- Joins two neighbouring AA cells in series at one end of a toy's battery bay.
- Datum: the middle of a slot in the bay's floor, right against the end wall.
- The slot is 3.92 mm long and 0.5 mm wide, through a 1.6 mm ABS floor.
- The cells' axes lie 7.4 mm to each side of the slot and 7.3 mm above the floor.
- One cell presses its positive cap, 5.1 mm across, straight on this part. The other is reached by a coil spring, 5.4 mm across, soldered on. Each pushes with about 4 N.
- The next contact along the wall begins 9.8 mm beyond one of the two cell axes.
- Current up to 0.5 A, and 0.7 A for a moment as the motor starts; for years, in damp rooms too.
- Pushed in by hand, and it must stay when the cells are changed.
- Two in each toy: 400,000 a year.

Since a spring already supplies the contact force, this piece can be a flat, stiff plate. That makes it a single blanking stroke in 0.5 mm DC01 strip, with no bending. Mild steel solders well, and nickel plating keeps the contact face from rusting. The wall behind it takes the push of both cells.

The plate is 24.8 mm wide and 11.6 mm high. It runs 5 mm past each cell axis, so it covers both the cap and the 2.7 mm radius of the spring, and it stays 4.8 mm from the next contact. The upper corners are rounded by 2 mm.

A 4 mm leg goes down through the floor. Small barbs make it 4.3 mm wide inside the 3.92 mm slot, where they bite into the ABS and hold without glue or a screw. The leg is 4.6 mm long, with rounded corners at its tip to start it in the slot and a 1.2 mm eye near the end.

The model, in build123d:

```python
"""Bridge contact, drawn lying flat: x runs along the end wall from the slot's middle, y up from the bay's floor, and z through the thickness from one face."""

from math import cos, radians, sin, tan
from build123d import *

def both(half):
    """A symmetric outline from its right half."""
    return half + [(-x, *rest) for x, *rest in reversed(half) if x]


CELL_PITCH = 14.8
CONTACT_T = 0.5
CONTACT_TAB = 4
BRIDGE_W = 10 + CELL_PITCH
CONTACT_HIGH = 11.6
CONTACT_LEG = 4.6
CONTACT_BARB = 0.15
CONTACT_EYE = ((0, 1.6 - CONTACT_LEG), 1.2)


def inset(points, by):
    """The corners of an outline, drawn either way round, with its sides moved in by one distance or by one each."""
    spots = [Vector(p[:2]) for p in points]
    steps = by if isinstance(by, list) else [by] * len(spots)
    way = 1 if sum(a.cross(b).Z for a, b in zip(spots, spots[1:] + spots[:1])) > 0 else -1
    inward = [Vector(0, 0, way).cross(b - a).normalized() for a, b in zip(spots, spots[1:] + spots[:1])]
    corners = []
    for k, spot in enumerate(spots):
        a, b, p, q = inward[k - 1], inward[k], steps[k - 1], steps[k]
        turn = a.cross(b).Z
        shift = a * p if abs(turn) < 1e-6 else Vector(p * b.Y - q * a.Y, q * a.X - p * b.X) / turn
        corners.append((spot + shift, turn * way > 0))
    return corners


def contour(points, by=0.0, r=0.0, height=lambda p: 0):
    """An outline moved in by so much, with its corners rounded by r or by their own third number."""
    corners, turns, edges = inset(points, by), [], []
    for k, (spot, convex) in enumerate(corners):
        back, on = corners[k - 1][0] - spot, corners[(k + 1) % len(corners)][0] - spot
        radius = points[k][2] if len(points[k]) > 2 else r
        if not radius:
            turns.append([spot])
            continue
        half = radians(back.get_angle(on)) / 2
        reach = max(radius - (by if convex else -by), 0.2) / tan(half)
        reach = reach if len(points[k]) > 2 else min(reach, 0.45 * back.length, 0.45 * on.length)
        middle = (back.normalized() + on.normalized()).normalized() * reach * (1 - sin(half)) / cos(half)
        turns.append([spot + back.normalized() * reach, spot + middle, spot + on.normalized() * reach])
    turns = [[Vector(p.X, p.Y, height(p)) for p in turn] for turn in turns]
    for turn, following in zip(turns, turns[1:] + turns[:1]):
        edges += [Edge.make_three_point_arc(*turn)] if len(turn) > 1 else []
        edges.append(Edge.make_line(turn[-1], following[0]))
    return Wire(edges)


def contact_outline(wide):
    """A plate with a barbed leg that bites into the floor of the battery bay. The leg's eye could take a wire, but none is soldered to this contact."""
    return both([(CONTACT_TAB / 2, -CONTACT_LEG, 0.8), (CONTACT_TAB / 2, -1.3), (CONTACT_TAB / 2 + CONTACT_BARB, -0.7), (CONTACT_TAB / 2, -0.6), (CONTACT_TAB / 2, 0), (wide / 2, 0, 0.5), (wide / 2, CONTACT_HIGH, 2)])


wide = BRIDGE_W

with BuildPart() as plate:
    extrude(Face(contour(contact_outline(wide))), CONTACT_T, dir=(0, 0, 1))
    with Locations(CONTACT_EYE[0]):
        Hole(CONTACT_EYE[1] / 2)

result = plate.part
```
